Datum: the outer face of the hub's flange, on the axle.

- Purpose: turns a robot wheel's axle, driven by a pinion.
- Pinion: PA6, 10 teeth, module 1.5, 20° pressure angle, 22.55 mm from the axle. Its teeth reach from 1 mm behind the datum to 5 mm in front. Reduction 2:1.
- Hub: flange 20 mm across and 2 mm thick; in front of it a seat 8.4 mm across and 4.4 mm long, which then narrows to 8 mm, with two opposite lugs 2 mm wide, reaching 5.6 mm from the axis and 4.2 mm high.
- A clamping nut stands 6.2 mm in front of the datum and must not touch the gear.
- The axle is 30 mm above the table; keep 10 mm clear below.
- Peak torque 0.33 Nm either way, at up to 49 rpm, without grease.
- Quantity: 40,000 a year.

The ratio asks for 20 teeth: 30 mm pitch diameter and 33 mm over the tips. That leaves 13.5 mm above the table.

Acetal runs dry against a plastic pinion and moulds accurately, so the teeth need no cutting. At 0.33 Nm the tooth force is 22 N, about 8 MPa at the root of a 6 mm wide tooth.

The teeth have to reach 1 mm behind the flange's face. The back is therefore hollowed to 21.2 mm diameter, which passes over the 20 mm flange with 0.6 mm all round. A 3 mm web remains, and a 15 mm hub reaches back to rest on the flange.

The bore is 0.08 mm under the seat, so the gear stays on its hub when the nut is off. Torque goes through the two lugs: 0.33 Nm at about 4.9 mm radius is 34 N on each, some 6 MPa on its side. The slots are 0.2 mm wider than the lugs, so the press fit alone centres the gear.

The part in FreeCAD (millimetres):

```python
"""Gear. z = 0 is its front face, 5 mm in front of the brief's datum; z points away from the hub's flange."""

import math
import FreeCAD as App
import Part
from FreeCAD import Vector

DRAFT = 1
HUB_L = 5
HUB_SEAT_D = 8.4
LUG_W = 2
LUG_R = 5.6
MODULE = 1.5
GEAR_TEETH = 20
PRESSURE = 20
BACKLASH = 0.25
GEAR_W = 6
GEAR_WEB = 3
GEAR_RIM_D = 21.2
GEAR_HUB_D = 15
PRESS = 0.08
BOTH = (-1, 1)


def polar(radius, degrees):
    return Vector(radius * math.cos(math.radians(degrees)), radius * math.sin(math.radians(degrees)), 0)


def hub_hole():
    """The keyed hole by which the gear sits on its hub."""
    length, width = 2 * LUG_R + 0.3, LUG_W + 0.2
    seat = Part.makeCylinder((HUB_SEAT_D - PRESS) / 2, GEAR_W, Vector(0, 0, -GEAR_W))
    lugs = Part.makeBox(length, width, GEAR_W, Vector(-length / 2, -width / 2, -GEAR_W))
    return seat.fuse(lugs).removeSplitter()


def teeth(count):
    """Involute spur teeth, the first on +x; below the base circle the pinion's flank is undercut a little for the mate's tip."""
    pitch = MODULE * count / 2
    base, tip, root = pitch * math.cos(math.radians(PRESSURE)), pitch + MODULE, pitch - 1.25 * MODULE
    involute = lambda r: math.degrees(math.tan(math.acos(min(base / r, 1))) - math.acos(min(base / r, 1)))
    half = lambda r: 90 / count - math.degrees(BACKLASH / 4 / pitch) + involute(pitch) - involute(r)
    radii = [base + (tip - base) * f for f in (0, 0.2, 0.55, 1)]
    edges = []
    for k in range(count):
        at, step = 360 * k / count, 360 / count
        foot = half(base) * (0.95 if count < 17 else 1.05)
        rise, fall = ([polar(r, at + s * half(r)) for r in radii] for s in BOTH)
        rising, falling = Part.BSplineCurve(), Part.BSplineCurve()
        rising.interpolate(rise)
        falling.interpolate(fall[::-1])
        edges += [
            Part.LineSegment(polar(root, at - foot), rise[0]).toShape(),
            rising.toShape(),
            Part.LineSegment(rise[-1], fall[-1]).toShape(),
            falling.toShape(),
            Part.LineSegment(fall[0], polar(root, at + foot)).toShape(),
            Part.Arc(polar(root, at + foot), polar(root - 0.1, at + step / 2), polar(root, at + step - foot)).toShape(),
        ]
    return Part.Face(Part.Wire(edges))


gear = teeth(GEAR_TEETH).extrude(Vector(0, 0, -GEAR_W))

depth = GEAR_W - GEAR_WEB
rim_r = GEAR_RIM_D / 2
gear = gear.cut(Part.makeCone(rim_r, rim_r - depth * math.tan(math.radians(2 * DRAFT)), depth, Vector(0, 0, -GEAR_W)))

height = HUB_L - GEAR_WEB
hub_r = GEAR_HUB_D / 2
hub = Part.makeCone(hub_r, hub_r - height * math.tan(math.radians(DRAFT)), height, Vector(0, 0, -GEAR_WEB), Vector(0, 0, -1))
gear = gear.fuse(hub).removeSplitter()

gear = gear.cut(hub_hole())

result = gear
Part.show(result)
```
